Job: cover the access opening at the root of a robot's forearm, where the round 76 mm barrel turns into a flat channel on its front side. Through this opening eight screws are fitted. Then come the lid and the wrist, whose round end reaches down over the lid to 43 mm above the forearm's lower joint face. The cable is laid last, from the channel's open front.

Datum: the forearm's turning axis and its lower joint face; y points to the front. The opening's lower edge lies 9 mm above the face. It runs up to 36 mm and forward to y = 25, with a 24 mm radius in the lower front corner of each cheek. The opening is as cast, and narrows by 1.5° from the middle to both sides.

The lid's outside continues the skin. The skin's back moves from y = −38 at 8 mm height to −18 at 20 mm, 8 at 26 mm and 20 at 34 mm. M2 threads stand at (0, −29) and (±28, −7), just under the lid. The cable reaches 16 mm height at y = 8.

Classroom knocks; 150 a year.

This lid is a hood with two cheeks, curved everywhere. I print it in PA12 powder, since a mould would serve only 150 pieces a year.

The casting's opening keeps its draft, so the lid's edges follow the same 1.5° instead of being square. Along the upper and front edges I take off 0.3 mm, which gives a seam and some allowance for cast edges. Round the 24 mm corner the seam closes from 0.3 mm to nothing at the lower edge, on which the lid rests; a cast corner that stands proud there has to be filed.

The wall is 2.2 mm. At y = 8 the skin is 26 mm high, so the cable at 16 mm passes freely under it.

Three posts of 7.6 mm reach down to the arm's threads. Each has a 4.6 mm well that takes a 3.8 mm M2 head, over a foot of 2.3 mm at the back and 1.6 mm at the sides, where the draft lifts the lid's lower edge. The heads lie below the surface, and all three screws go in from above along the forearm, before the wrist is fitted. After that, with the wrist straight, 30 mm stay free over the rear head: room for a bent 1.5 mm key, but not for a straight driver.

The part in CadQuery (millimetres):

```python
"""Forearm upper lid."""

import math
import cadquery as cq

FOREARM = 210.5
CLEAR = {2: 2.4, 2.5: 2.9, 3: 3.4, 4: 4.5, 5: 5.5, 6: 6.6, 8: 9}
LID_WALL = 2.2
STOCK = 1.5
DRAFT = 1.5
SEAM = 0.3
LID_FOOT = 2
LID_WELL = 4.6
LID_POST = 7.6
J4_FACE = 129.5
ROUND = 0.552  # fullness of a circle
FORE_ROWS = ((-STOCK, 38, -38, 0, 38, ROUND, ROUND), (8, 38, -38, 0, 38, ROUND, ROUND), (14, 36, -34, 3, 42, ROUND, 0.58),
             (20, 35, -18, 18, 47, 0.48, 0.64), (26, 36, 8, 29, 51, ROUND, 0.68), (34, 37, 20, 35, 53, ROUND, 0.7),
             (70, 38, 21, 36, 53, 0.6, 0.7), (FOREARM - J4_FACE, 38, 21, 36, 53, 0.6, 0.7))
J5_CUP_R = 37
CAP_Z = 9
CAP_TOP = 36
CAP_BACK = 25
CAP_CORNER = 24
CAP_SCREWS = [(0, -29), (-28, -7), (28, -7)]


def boss(d, z0, z1, face, spots):
    """Cylinders between two heights over a face."""
    return cq.Workplane("XY", origin=(0, 0, face + z0)).pushPoints(spots).circle(d / 2).extrude(z1 - z0)


def row_at(rows, z):
    """A link's section at z, on curves that pass through its rows and never overshoot them."""
    z = min(max(z, rows[0][0]), rows[-1][0])
    k = min(sum(row[0] <= z for row in rows), len(rows) - 1) - 1
    h = rows[k + 1][0] - rows[k][0]
    t = (z - rows[k][0]) / h

    def rate(j, i):
        return (rows[j + 1][i] - rows[j][i]) / (rows[j + 1][0] - rows[j][0]) if 0 <= j < len(rows) - 1 else 0

    def slope(j, i):
        p, q = rate(j - 1, i), rate(j, i)
        return 2 * p * q / (p + q) if p * q > 0 else 0

    return [(1 - t) ** 2 * ((1 + 2 * t) * rows[k][i] + t * h * slope(k, i)) + t * t * ((3 - 2 * t) * rows[k + 1][i] + (t - 1) * h * slope(k + 1, i))
            for i in range(1, 7)]


def half_section(rows, z, wall, side):
    """The two curves of one side of a link's section, a wall's thickness under its skin."""
    _, _, mid, _, k0, k1 = row_at(rows, z)
    near = [(row_at(rows, z + wall * math.sin(a)), wall * math.cos(a)) for a in map(math.radians, range(-80, 81, 5))]
    x = side * min(row[0] - inset for row, inset in near)
    y0, y1 = max(row[1] + inset for row, inset in near), min(row[3] - inset for row, inset in near)
    curves = [[(0, y0), (k0 * x, y0), (x, mid + k0 * (y0 - mid)), (x, mid)],
              [(x, mid), (x, mid + k1 * (y1 - mid)), (k1 * x, y1), (0, y1)]]
    return [cq.Edge.makeBezier([cq.Vector(px, py, z) for px, py in curve]) for curve in curves]


def limb(rows, wall=0):
    """A link's skin, or the room a wall under it: a loft through its rows."""
    z0, z1, steps = rows[0][0], rows[-1][0], 4 * len(rows)
    heights = [z0 + (z1 - z0) * k / steps for k in range(steps + 1)]
    sections = [cq.Wire.assembleEdges(half_section(rows, z, wall, 1) + half_section(rows, z, wall, -1)) for z in heights]
    return cq.Workplane(obj=cq.Solid.makeLoft(sections))


def lid(rows, window, face, spots):
    """The part of a link's skin that lies in a window, with a well down to the rim for each screw."""
    room = limb(rows, LID_WALL).cut(boss(LID_POST, -2, 40, face, spots))
    return (
        limb(rows)
        .intersect(window)
        .cut(room)
        .cut(boss(LID_WELL, LID_FOOT, 40, face, spots))
        .cut(boss(CLEAR[2], -2, LID_FOOT, face, spots))
    )


def cap_window(gap=0):
    """What the upper lid takes of the forearm's skin; this rim stays as cast."""
    back, upper = CAP_BACK - gap, CAP_TOP - gap
    return (
        cq.Workplane("YZ")
        .moveTo(back, upper)
        .lineTo(back, CAP_Z + CAP_CORNER)
        .tangentArcPoint((back - CAP_CORNER, CAP_Z), relative=False)
        .lineTo(back - 80, CAP_Z)
        .lineTo(back - 80, upper)
        .close()
        .extrude(J5_CUP_R + 8, taper=DRAFT)
        .mirror("YZ", union=True)
    )


result = lid(FORE_ROWS, cap_window(SEAM), CAP_Z + 0.3, CAP_SCREWS)
```
